Two of a small indoor drone's four rotors turn anticlockwise, seen from above, and this propeller lifts them. 400,000 are needed a year.

Heights are from the motor's top face, on the shaft's axis.

- Shaft: round, plain, 0.8 mm, standing 5 mm out.
- A cover round the shaft tops out at 1.05 mm, with a 4.2 mm hole.
- Room: 19 mm radius above the cover, up to 7 mm high.
- Lift: 9 g in hover on at most 0.40 mN·m; at least 12 g at full power, on 0.65 mN·m and about 34,000 rpm.
- It has to stay on without glue or tools, yet a parent must be able to pull it off.
- It may strike a finger or curtain, so it should bend before it breaks.

With 19 mm of room, I take two blades to 18 mm radius, which leaves about 0.9 mm for bending and play. The chord is widest, 6.9 mm, at 12 mm radius. The pitch falls from 28° near the hub to 12° at the tip, because the tip moves fastest. The sections are cambered, 0.9 mm thick and 0.25 mm at the trailing edge. I estimate 15 g of lift at full power, still to be tested.

Polypropylene gives way when a blade hits something. Injection moulding forms the twist directly, with a parting that follows the blades.

The hub is 3 mm across, so it turns freely in the 4.2 mm hole, and starts 0.7 mm above the motor. Its bore is square, 0.72 mm across flats and 4.3 mm deep. The round shaft crushes the four flats and hardly stretches the hub. That grip has to hold 0.65 N·mm / 0.4 mm = 1.6 N at the shaft's surface.

The model, in build123d:

```python
"""Propeller CCW. z up along the shaft's axis, from the hub's foot, which is 0.7 mm above the motor's top face."""

import math
from functools import cache
from build123d import *

SHAFT_D, SHAFT_OUT = 0.8, 5
HUB_D, HUB_H, HUB_GAP = 3, 6, 0.7
HUB_FLATS = SHAFT_D - 0.08  # a square hole: the shaft crushes its four flats, and the hub is hardly stretched
BLADE_Z = 4.2
BLADE = [(0.9, 2, 24), (3.5, 3.9, 28), (7.5, 6.1, 24), (12, 6.9, 18), (15.2, 6.5, 14), (17, 5.3, 13), (18, 3, 12)]  # radius, chord, pitch angle
AEROFOIL = [(0, 0.25), (0.2, 0.72), (0.45, 0.9), (0.7, 0.9), (0.9, 0.72), (1, 0.35)]  # share of the chord from the trailing edge, thickness; as thin as the mould fills
BLADE_LEAD, BLADE_CAMBER = 0.45, 0.05  # shares of the chord


def polar(r, degrees):
    return r * math.cos(math.radians(degrees)), r * math.sin(math.radians(degrees))


def turned(profile):
    """A profile of (r, z) revolved about z."""
    with BuildPart() as body:
        with BuildSketch(Plane.XZ):
            Polygon(*profile, align=None)
        revolve(axis=Axis.Z)
    return body.part


def camber(chord, pitch, share):
    """A point of a section's camber line, at this share of the chord from the trailing edge, as (y, z) above the hub's foot."""
    y, z = polar((share + BLADE_LEAD - 1) * chord, pitch)
    return y, BLADE_Z + z + 4 * share * (1 - share) * chord * BLADE_CAMBER


@cache
def make_propeller_ccw():
    with BuildPart() as blade:
        for r, chord, pitch in BLADE:
            with BuildSketch(Plane.YZ.offset(r)):
                with BuildLine():
                    back, face = (Spline([Vector(camber(chord, pitch, share)) + (0, way * thick / 2) for share, thick in AEROFOIL]) for way in (1, -1))
                    Line(back @ 0, face @ 0)
                    Line(back @ 1, face @ 1)
                make_face()
        loft()
    with BuildPart() as propeller:
        add(turned([(0, 0), (HUB_D / 2 - 0.08, 0), (HUB_D / 2, BLADE_Z), (HUB_D / 2 - 0.03, HUB_H - 0.5), (HUB_D / 2 - 0.5, HUB_H), (0, HUB_H)]))
        with PolarLocations(0, 2):
            add(blade.part)
        with BuildSketch():
            Rectangle(HUB_FLATS, HUB_FLATS, rotation=45)
        extrude(amount=SHAFT_OUT - HUB_GAP, mode=Mode.SUBTRACT)
        add(turned([(0, 0), (SHAFT_D / 2 + 0.25, 0), (HUB_FLATS / 2 - 0.05, 0.35), (0, 0.35)]), mode=Mode.SUBTRACT)
    return propeller.part


result = make_propeller_ccw()
```
